Two upright bars hold each HEPA filter of our air shower on its seat. Whoever changes the filter works from inside the booth, through an opened wall panel, and takes the bars off by hand.

The filter is 600 x 600 mm with a rim 20 mm wide. From its centre, M6 rods stand at 290 mm to each side and 318 mm up and down, just outside the filter's upper and lower edges. They end 12 mm in front of the filter's face. Each gets a 12 mm washer and a lock nut, 10 mm across flats. The rods are held by a welded frame and may be slightly out of place. The wall panel is 80 mm in front of the filter.

A spent filter drops 250 Pa, which pushes it off its seat and against the bars. The gasket, squeezed from 6 to 4 mm, may relax by 0.5 mm and still seal; its own push is not yet known. Filtered air flows past. Two filters per booth, 300 booths: 1,200 bars a year.

Each bar spans 636 mm between its rods and has to press along the whole rim, so stiffness decides its shape. The air pushes with 0.6 m x 0.6 m x 250 Pa = 90 N, or 45 N a bar.

I fold a channel, 32 wide and 15 deep, from 1.52 mm stainless 304. With a second moment of about 1800 mm⁴, it bows 0.4 mm under the 45 N, even without help from the filter's frame. A flat strip of the same sheet has about 9 mm⁴ and would hold only at its ends. The gasket's push comes on top and needs a test.

The web lies on the filter, centred on the rim. The legs point to the booth and stand 3 mm past the rods' ends, so a flat hand doesn't meet the threads. Between them there is room for washer, nut and socket. The hand does meet the bar's cut edges, though, and left sharp they could cut whoever takes the bar off. So all of them are broken by 0.3 mm, at the ends, the legs and the rod holes.

Holes of 7.5 mm let the bar drop over M6 rods that are slightly off. At 670 long, it runs 17 mm past each rod.

CAD program (CadQuery, mm):

```python
"""Clamp bar, upright along Z. The origin is the bar's middle on the filter's face, 290 mm to the side of the filter's centre."""

import cadquery as cq

STOUT = 1.52
WIDE = {4: 5, 5: 6.5, 6: 7.5, 8: 11, 12: 16}  # clearance holes that meet a welded frame
HEPA = 600
ROD_Z = HEPA / 2 + 18
BAR_W, BAR_H, BAR_L = 32, 15, 2 * ROD_Z + 34
EDGE_BREAK = 0.3  # on cut edges, which a hand meets

# The channel is open towards -X, with an inner bend radius of one sheet thickness
inside = (
    cq.Workplane("XY", origin=(-BAR_H, 0, 0))
    .box(BAR_H - STOUT, BAR_W - 2 * STOUT, BAR_L, centered=(False, True, True))
    .edges("|Z and >X")
    .fillet(STOUT)
)

bar = (
    cq.Workplane("XY", origin=(-BAR_H, 0, 0))
    .box(BAR_H, BAR_W, BAR_L, centered=(False, True, True))
    .edges("|Z and >X")
    .fillet(2 * STOUT)
    .cut(inside)
)

# Rod holes through the web
bar = (
    bar.copyWorkplane(cq.Workplane("YZ"))
    .pushPoints([(0, -ROD_Z), (0, ROD_Z)])
    .hole(WIDE[6])
)

# Break the cut edges of the ends and legs, and those of the rod holes
bar = bar.faces("|Z or <X").edges().add(bar.edges("%CIRCLE")).chamfer(EDGE_BREAK)

result = bar
```
